This rotary part throttles the oil in a prosthetic knee's damper. Datum: lower end of the sleeve it turns in; z up; mm.

- Sleeve bore 8 up to z 19.1, then 3.8 to z 24.5, open above.
- Opposed ports: 2 diameter at z 2.5 and 5.3 (oil in as the knee bends), 3 diameter at z 15.5 (oil out). As the knee straightens, oil comes back in at the upper ports and leaves through the sleeve's open lower end, past a check valve.
- Way from lower to upper ports: wide at 0°, finely graded from 30° to 62°, shut at 65°, a slight leak at 80°.
- The upper ports must never close fully.
- PTFE washer 7 × 4 × 0.5 under the step at z 19.1.
- O-ring 2.2 × 1 at z 22.3.
- Cross pin 1.5 at z 34.5, which meets the end stops at 0° and 80°. A return spring behind it turns the part toward 80°, with 0.034 N m there and 0.052 N m at 0°.
- Motor tang 1.5 wide, down to z 37.2.
- 205 bar at the lower ports; 0.07 N m from the motor to turn it, 0.1 N m for moments. 300 a year.

Leakage past the spool sets how firmly the knee holds, so it is turned from stainless 420, which can be hardened, and ground to 7.98 mm for the 8 mm bore.

Two flutes, 180° apart, join lower and upper ports. Being opposed, they let the oil's side forces cancel, so friction stays at about 0.02 N m under pressure. With the return spring's 0.052 N m that makes 0.072 N m at 0°: for the last few degrees the motor needs a little of its short-time 0.1 N m.

The flutes leave the lower ports at 30°. From there two sawn grooves, 0.4 mm wide and tapering from 0.6 mm to nothing, do the fine grading up to 62°. Two more, 0.25 mm deep, open at 80° for the leak. A shallow waist, 7.5 mm in diameter, faces the upper ports at every angle and keeps them open.

The body ends in a shoulder at z 18.5, under the washer. Above it a 3.74 mm stem carries the O-ring groove, the pin's cross hole and a 1.7 mm slot for the tang, with 0.2 mm of play. The return spring keeps the tang on one flank, so the play doesn't spoil the fine grading.

The part in build123d (millimetres):

```python
"""Valve spool. z is up, and the sleeve's lower end, the brief's z 0, lies at z 47 here."""

from math import cos, radians, sin, sqrt
from build123d import *

LEAD_IN, BREAK, RUNNING = 0.5, 0.3, 0.02        # chamfers; what a close fit takes off its shaft
BEND_PORT_ZS = (49.5, 52.3)
STRETCH_PORT_Z = 62.5
SPOOL_D, SPOOL_Z, SPOOL_SHOULDER, SPOOL_STEM_D, SPOOL_TOP, SPOOL_GROOVE = 8, 47.3, 65.5, 3.8, 86.1, (2.2, 69.3, 1.4)
SPOOL_WAIST = (7.5, STRETCH_PORT_Z, 2)          # leaves 2 mm2 for straightening, wherever the spool stands
FLUTE_D, FLUTE_R, FLUTE_AT, FLUTE_TOP = 4, 3.5, 15, 64.5        # two flutes; they leave the lower ports at 30 degrees and the upper at 37
SAW_D, SAW_W, METER_DEPTH, METER_ARC = 6, 0.4, 0.6, (-47, -15)
BLEED_DEPTH, BLEED_ARC = 0.25, (-140, -97)      # two more open at the spring's stop, where the knee yields slowly under the wearer
STOP_PIN_D = 1.5
STOP_PIN_Z = 81.5
STOP_PIN_AT = 230
TANG_W, TANG_L, TANG_PLAY = 1.5, 2.5, 0.2       # the return spring keeps the tang, and the gearhead's teeth, on one flank


def outline(points, plane=Plane.XY):
    """A face through (u, v) points. A third value is the radius of the arc that ends there, positive if it turns left."""
    edges = []
    for a, b in zip([points[-1], *points], points):
        p, q = Vector(*a[:2]), Vector(*b[:2])
        if len(b) > 2:
            rise = b[2] - (1 if b[2] > 0 else -1) * sqrt(max(b[2] ** 2 - (q - p).length ** 2 / 4, 0))
            edges.append(Edge.make_three_point_arc(p, (p + q) / 2 + (q - p).normalized().cross(Vector(0, 0, 1)) * rise, q))
        elif (q - p).length > 1e-6:
            edges.append(Edge.make_line(p, q))
    return plane * Face(Wire(edges))


def half_section(points):
    """The (radius, z) section of a turned piece."""
    return outline(points, Plane.XZ)


def polar(centre, radius, angle):
    return centre[0] + radius * cos(radians(angle)), centre[1] + radius * sin(radians(angle))


def peg(d, start, end):
    """A round bar between two points."""
    way = Vector(end) - Vector(start)
    return Solid.make_cylinder(d / 2, way.length, Plane(start, z_dir=way))


def ring(d, bore, z, width):
    """A plain ring about the z axis, with its middle at z."""
    return Solid.revolve(half_section([(bore / 2, z - width / 2), (d / 2, z - width / 2), (d / 2, z + width / 2), (bore / 2, z + width / 2)]), 360, Axis.Z)


SPOOL_FIT, SPOOL_STEM_FIT, TANG_SLOT = SPOOL_D - RUNNING, SPOOL_STEM_D - 3 * RUNNING, TANG_W + TANG_PLAY


def spool_outside(stock=0.0):
    body, stem = SPOOL_FIT / 2, SPOOL_STEM_FIT / 2
    return [(stem - BREAK, SPOOL_TOP), (stem + stock, SPOOL_TOP - BREAK - stock), (stem + stock, SPOOL_SHOULDER), (body - LEAD_IN, SPOOL_SHOULDER), (body + stock, SPOOL_SHOULDER - LEAD_IN - stock),
            (body + stock, SPOOL_Z + BREAK + stock), (body - BREAK, SPOOL_Z)]


def sawn_floors(turn):
    """The floors of one flute's tapered metering groove, and of the even bleed groove, which ends in the saw's run-out; both anticlockwise."""
    r, floor, end = SPOOL_FIT / 2, SPOOL_FIT / 2 - BLEED_DEPTH, turn + BLEED_ARC[1]
    return ([polar((0, 0), r, turn + METER_ARC[0]), (*polar((0, 0), r - METER_DEPTH, turn + METER_ARC[1]), r)],
            [polar((0, 0), floor, turn + BLEED_ARC[0]), (*polar((0, 0), floor, end), floor), (*polar(polar((0, 0), floor + SAW_D / 2, end), SAW_D / 2, end + 150), -SAW_D / 2)])


with BuildPart() as p:
    revolve(half_section([(0, SPOOL_TOP), *spool_outside(), (0, SPOOL_Z)]), Axis.Z)
    add([ring(SPOOL_D, *groove) for groove in (SPOOL_GROOVE, SPOOL_WAIST)], mode=Mode.SUBTRACT)
    with BuildSketch(Plane.XY.offset(SPOOL_Z)), PolarLocations(FLUTE_R, 2, FLUTE_AT):
        Circle(FLUTE_D / 2)
    extrude(amount=FLUTE_TOP - SPOOL_Z, mode=Mode.SUBTRACT)
    for floor in (*sawn_floors(0), *sawn_floors(180)):
        beyond = [(2 * x, 2 * y) for x, y, *_ in (floor[-1], floor[0])]
        extrude(outline([*floor, *beyond], Plane.XY.offset(BEND_PORT_ZS[0])), SAW_W / 2, both=True, mode=Mode.SUBTRACT)
    add(peg(STOP_PIN_D, *((*polar((0, 0), reach, STOP_PIN_AT), STOP_PIN_Z) for reach in (-SPOOL_D, SPOOL_D))), mode=Mode.SUBTRACT)
    with Locations((0, 0, SPOOL_TOP)):
        Box(SPOOL_D, TANG_SLOT, TANG_L, align=(Align.CENTER, Align.CENTER, Align.MAX), mode=Mode.SUBTRACT)

result = p.part
```
